We need an adjusting piece that sets the preload of two taper bearings to 0.03 mm. It lies between a housing face and the flange of a bearing seat, where the nominal gap is 0.5 mm; the true gap varies from gearbox to gearbox.

The seat's 82 mm spigot passes through the middle. The housing's bore is chamfered out to 83.6 mm. The flange is 98 mm across and sits in a recess of the same size. Four M4 screws on a 90 mm circle, at quarter turns, pass through the gap and clamp it with about 12 kN. The place is inside the gear room, in grease, and nothing moves there. Fitters should be able to change the thickness at assembly. 400 gearboxes a year.

Thickness is the only accurate dimension here, and rolled strip already has it. So the shim is laser-cut from hardened spring steel strip, flat and without further machining. Each layer is deburred on both faces, as a burr of a few hundredths would hold the pack open by as much as the preload itself. It is 0.5 mm nominal, made up as a pack from different strips to suit the measured gap.

The bore is 83 mm, 0.5 mm clear of the spigot all round, and the outside is 97 mm, 0.5 mm inside the recess. It therefore centres nothing and cannot disturb the seat's own fits.

Four 4.5 mm holes pass the screws, so the pack cannot wander while it is being closed. They leave 1.25 mm of metal on each side, which is enough because the ring is only squeezed. Its area is about 1,900 mm², so 12,000 / 1,900 = 6 MPa: it will not yield and lose the setting.

The model, in OpenSCAD:

```openscad
// Seat shim.

$fn = 192;

EDGE = 0.5;
SHIM = 0.5;  // every shim is a pack that is made up at assembly, drawn as one
RECESS_D = 98;
SEAT_CIRCLE = 90;
SEAT_HOLE = 4.5;  // clearance for M4
SEAT_SCREWS = 4;
ROOM_D = 82;

eps = 0.01;

module make_flange_shim(bore, d, hole, circle_d, count) {
    difference() {
        make_washer(bore, d, SHIM);
        for (k = [0 : count - 1])
            rotate([0, 0, 360 * k / count])
                translate([circle_d / 2, 0, -eps])
                    cylinder(d = hole, h = SHIM + 2 * eps);
    }
}

module make_washer(bore, d, thickness) {
    difference() {
        cylinder(d = d, h = thickness);
        translate([0, 0, -eps])
            cylinder(d = bore, h = thickness + 2 * eps);
    }
}

make_flange_shim(ROOM_D + 2 * EDGE, RECESS_D - 2 * EDGE, SEAT_HOLE, SEAT_CIRCLE, SEAT_SCREWS);
```
